At the end away from the motor, a linear stage's drive screw runs in a ball bearing, 14 mm outside and 5 mm wide, bonded to a 5 mm journal that ends 5.5 mm from the bearing's inner face. Design the upright that holds this bearing radially while the screw is free to lengthen; the motor takes all thrust. From the screw's axis and the upright's inner face, level with the bearing's: the bed is 23 mm below, with a 7 mm long step, a central key 5.92 mm wide and 2 mm high, and two M3 screws at ±10.75 mm, 3 mm outward, reaching 5.3 mm up. The carriage stops against the inner face, and flat loads sweep over the top 9.5 mm above the axis. The stage works indoors in light dust, in a space 35 mm wide, and 2,000 are built a year.

Height is the tight dimension. Loads pass 9.5 mm above the axis, so the plate ends at 8.5 mm, which leaves 1 mm of air and a 1.5 mm wall over the bearing. That wall carries only the screw's light radial load.

The part is milled from 6061-T6 flat bar, 30 mm wide and 7 mm thick to fill the bed's step. The seat is bored to 14.01 mm, H7, so the outer ring can slide. It is 5.5 mm deep for a 5 mm bearing, and the spare 0.5 mm lets the screw grow without loading the plate.

Behind the seat a 12 mm hole leaves a 1.5 mm thick rim. The hole keeps the turning journal and inner ring off the metal. A chamfer of 0.3 mm leads the bearing in when the plate is slid on. A 6 mm keyway sets the seat over the bed's centreline, and two M3 threads in the foot take the screws from below.

CAD program (CadQuery, mm):

```python
"""Tail plate."""

import cadquery as cq

WIDTH = 30
AXIS_Z = 29  # height of the screw; this, SEAT_Z, STEP_Z and TAIL_PLATE_TOP count from the bed's underside
LEAD_IN = 0.3  # chamfer at the mouths of the seat and the keyway
M3 = 3
M3_CORE = 2.5
SEAT_Z = 8
STEP_Z = 6  # the plate stands in the bed's step, whose shoulder squares it
KEY_W = 6
PLATE_T, PLATE_R = 7, 2
TAIL_PLATE_TOP = 37.5
FOOT_X, FOOT_Y = 21.5, 4  # two M3 from below
FOOT_THREAD, FOOT_DRILL = 6.5, 8
TAIL_HOLE = 12  # behind the bearing
SEAT_PLAY = 0.01  # H7
TAIL_BEARING_D = 14
TAIL_W = 5
TAIL_FLOAT = 0.5  # room behind the outer ring, so that the motor alone takes the thrust
PLATE_AXIS = AXIS_Z - STEP_Z
KEY_H = SEAT_Z - STEP_Z
TAIL_SEAT, TAIL_SEAT_L = TAIL_BEARING_D + SEAT_PLAY, TAIL_W + TAIL_FLOAT


def plate_blank(top, foot_y):
    """An end plate about the screw's axis, from y = 0 to its thickness, with the keyway and the holes in its foot."""
    keyway = (
        cq.Workplane("XZ", origin=(0, 0, -PLATE_AXIS))
        .slot2D(2 * KEY_H + KEY_W, KEY_W, 90)
        .extrude(-PLATE_T)
    )
    keyway_mouth = cq.selectors.BoxSelector(
        (-KEY_W, 0, -PLATE_AXIS - 1), (KEY_W, PLATE_T, -PLATE_AXIS + 1)
    )
    return (
        cq.Workplane("XY")
        .box(WIDTH, PLATE_T, top - STEP_Z, centered=(True, False, False))
        .translate((0, 0, -PLATE_AXIS))
        .edges("|Y and >Z")
        .fillet(PLATE_R)
        .cut(keyway)
        .edges("|Y")
        .edges(keyway_mouth)
        .chamfer(LEAD_IN)
        .faces("<Z")
        .workplane(origin=(0, foot_y, -PLATE_AXIS))
        .pushPoints([(-FOOT_X / 2, 0), (FOOT_X / 2, 0)])
        .cboreHole(M3_CORE, M3, FOOT_THREAD, FOOT_DRILL)
    )


result = (
    plate_blank(TAIL_PLATE_TOP, PLATE_T - FOOT_Y)
    .faces("<Y")
    .workplane(origin=(0, 0, 0))
    .cboreHole(TAIL_HOLE, TAIL_SEAT, TAIL_SEAT_L)  # H7 seat for bearing 605
    .faces("<Y")
    .edges(cq.selectors.RadiusNthSelector(-1))
    .chamfer(LEAD_IN)
)
```
